- Seals the open channels on one face of a single-use polycarbonate test card and forms one wall of the chamber over its biochip.
- Datum: the card's lower edge and centreline.
- Channels to cover: from 19.75 mm left to 18.75 mm right of centre, and from 8.25 to 66.75 mm above the edge.
- Biochip: 11.8 mm square; two rails on it touch the film and hold a 0.2 mm gap. Its dots face the film and must stay visible.
- The card slides along a guide on this face; nothing may catch. The card can have a recess 0.3 mm deep.
- Pressure: low in use, 0.5 bar if a line blocks.
- 150 a year with new instruments, about 37,500 with replacements.

The film has to be flat, clear and quick to apply. Adhesive PET, laser-cut, needs no cement that could run into channels 0.3 mm deep, and a change of outline costs nothing.

It measures 45 x 65 mm, from 4.75 to 69.75 mm above the card's edge. That leaves at least 2.75 mm of bonded border outside the nearest channel. The corners are rounded to 1 mm, since a sharp corner lifts first.

At 0.2 mm thick it lies 0.1 mm under the card's face in the recess, so the guide can't peel it. Over a channel 1.5 mm wide, 0.5 bar lifts it with only 0.075 N per millimetre of length. The wide span over the chip is the weak place: at 0.5 bar the film may bow by as much as the chamber's own 0.2 mm. That, and the film's own fluorescence, are to be tested.

CAD program (CadQuery, mm):

```python
"""Sealing film."""

import cadquery as cq

FILM = 0.2
FILM_W = 45
FILM_Z = (4.75, 69.75)


film = (
    cq.Workplane("XY")
    .center(0, (FILM_Z[0] + FILM_Z[1]) / 2)
    .rect(FILM_W, FILM_Z[1] - FILM_Z[0])
    .extrude(FILM)
    .edges("|Z")
    .fillet(1)
)

result = film
```
